- One coded disc in a lock cylinder. It lets a locking roller drop only when the right key has turned it by 54°.
- Datum: the cylinder's axis. The roller's line is 0°, and angles and turning count anticlockwise.
- Roller: 2.5 mm diameter, parallel to the axis. Blocked, its centre is at radius 7.8; released, at 6.7.
- Carrier: 13.2 mm bore, with a window that lets a stop 2.6 mm wide swing from 135° to 225°. The housing's wall is at radius 8.2.
- Key: 6 × 4 mm blade; at rest its 6 mm side lies along 90°.
- Space between spacers: 1 mm, not fixed: they slide along the axis, and a wave washer presses discs and spacers together with 3.5 N.
- Other codes release after 0, 18, 36, 72 or 90°. Someone feeling for the release point should be misled.
- A forced wrong key can press the roller on the rim with 190 N.
- Greased, damp, -20 to 50 °C.
- Two in the first lock; about 58,000 a year over all codes.

A flat disc with one thickness can be stamped, and brass runs well against its neighbours and does not rust. So this is 1 mm C260 strip, pierced, blanked and tumbled.

The disc is 13 mm across, 0.1 mm clear of the carrier all round. Its true gate lies at -54°, so a 54° turn brings it under the roller. The gate is a vee with 45° flanks and a round bottom that fits the roller at radius 6.7. The flanks also push the roller out again when the disc turns back.

Two false gates, only 0.25 mm deep, lie at -18° and -90°, where other codes have their true ones. They catch the roller without letting it drop.

The key hole is a slot 4.2 mm wide and 7.6 mm long with round ends. More than 1.5 mm of brass stays between it and the true gate. A tab 2.6 mm wide at 135° reaches radius 7.9 and stops the disc in the window.

The part in CadQuery (millimetres):

```python
"""Disc C."""

from math import sqrt
import cadquery as cq

KEYHOLE = 8
PLAY = 0.2
BORE_D = 16.4
CUTS = 6
CODE_STEP = 18  # degrees from one code's gate to the next
DISC_D = 13
DISC_T = 1
TAB_W = 2.6
FALSE_GATE = 0.25
CARRIER_D = BORE_D - PLAY
QUARTER = 90
SIDEBAR_D = 2.5
SIDEBAR_IN = 6.7
KEY_W = 6
KEY_T = 4


def vee(x, way):
    """A round-bottomed 90 degree seat for the sidebar, centred at x; it opens toward way."""
    side, r = 8, SIDEBAR_D / 2
    return (
        cq.Workplane("XY")
        .rect(side, side)
        .extrude(DISC_T)
        .edges("|Z")
        .fillet(r)
        .rotate((0, 0, 0), (0, 0, 1), 45)
        .translate((x + way * (side / 2 - r) * sqrt(2), 0, 0))
    )


def key_hole():
    hole = cq.Workplane("XY").circle(KEYHOLE / 2 - PLAY).extrude(DISC_T)
    return hole.intersect(cq.Workplane("XY").rect(KEY_T + PLAY, 2 * KEY_W).extrude(DISC_T))


code = 2

tab = (
    cq.Workplane("XY")
    .rect(CARRIER_D / 2 - 0.2, TAB_W, centered=(False, True))
    .extrude(DISC_T)
    .rotate((0, 0, 0), (0, 0, 1), 135)
)
disc = cq.Workplane("XY").circle(DISC_D / 2).extrude(DISC_T).union(tab)
disc = disc.cut(vee(SIDEBAR_IN, 1).rotate((0, 0, 0), (0, 0, 1), code * CODE_STEP - QUARTER))
for false in (2, 4) if code else ():
    disc = disc.cut(
        cq.Workplane("XY")
        .polarArray((DISC_D + SIDEBAR_D) / 2 - FALSE_GATE, (code + false) % CUTS * CODE_STEP - QUARTER, 360, 1)
        .circle(SIDEBAR_D / 2)
        .extrude(DISC_T)
    )
disc = disc.cut(key_hole())

result = disc
```
